Twelve leads and air tubes, a bundle 29.3 mm across, rise from a robot's fixed foot into its turning turret. They need protection where they pass a slot in the foot's deck. Datum: the turning axis, heights from the floor. The bundle runs upright at radius 89. The turret's floor lies between z 226 and z 247 and will be bored to suit your part. The deck lies between z 148 and z 160, and its slot is 40 mm wide, centred on the same radius. Your part turns with the turret, up to 104° each way, and must never touch the slot. The bundle twists and rubs a little inside it. The room is dry and purged with clean air. Make 300 a year.

The bundle needs a smooth wall between itself and the slot's edges, so a plain tube does it. A 30 mm bore takes the 29.3 mm bundle. A 2 mm wall makes it 34 mm outside, which leaves 3 mm to the slot on each side.

It reaches from z 146 to z 248, 102 mm in all. The lower end stands 2 mm below the deck, so the bundle can't meet the slot's edge. The upper end stands 1 mm above the turret's floor. The 21 mm inside the floor are glued, with 0.05 mm of play for the glue, so no flange or screws are needed.

I turn it from 6061 tube, one half at a time. All edges have 0.6 mm chamfers, so that the bundle meets no sharp corner when it is pulled in or twists.

CAD program (build123d, mm):

```python
"""Guard tube. Its own axis is x = y = 0, and stands 89 mm from the turning axis; z is the height from the floor."""

import math
from build123d import *

def corners(x0, x1, y0, y1, *radius):
    return [(x0, y0, *radius), (x1, y0, *radius), (x1, y1, *radius), (x0, y1, *radius)]


GUARD, GUARD_ENDS = (30, 34), (146, 248)  # bore and outside


def outline(points, plane=Plane.XY):
    """A face through (x, y) or (x, y, corner radius)."""
    stops = []
    for before, here, after in zip(points[-1:] + points[:-1], points, points[1:] + points[:1]):
        corner = Vector(*here[:2])
        if len(here) < 3:
            stops.append([corner])
            continue
        back, on = (Vector(*before[:2]) - corner).normalized(), (Vector(*after[:2]) - corner).normalized()
        half = math.radians(back.get_angle(on)) / 2
        run = here[2] / math.tan(half)
        stops.append([corner + back * run, corner + (back + on).normalized() * here[2] * (1 / math.sin(half) - 1), corner + on * run])
    edges = []
    for stop, following in zip(stops, stops[1:] + stops[:1]):
        edges += [Edge.make_three_point_arc(*stop)] if len(stop) > 1 else []
        edges += [Edge.make_line(stop[-1], following[0])] if (stop[-1] - following[0]).length > 1e-6 else []
    return Face(Wire(edges)).moved(plane.location)


def chamfered(points):
    """A turned profile from (radius, z) or (radius, z, chamfer)."""
    out = []
    for before, here, after in zip(points[-1:] + points[:-1], points, points[1:] + points[:1]):
        corner = Vector(*here[:2])
        out += [tuple(corner + (Vector(*other[:2]) - corner).normalized() * here[2])[:2] for other in (before, after)] if len(here) > 2 else [here]
    return out


def tube_profile(bore, outside, z0, z1, chamfer=0.5):
    return chamfered(corners(bore / 2, outside / 2, z0, z1, chamfer))


GUARD_PROFILE = tube_profile(*GUARD, *GUARD_ENDS, 0.6)
profile = GUARD_PROFILE
plane = Plane.XY

result = Solid.revolve(outline(profile, Plane.XZ), 360, Axis.Z).moved(plane.location)
```
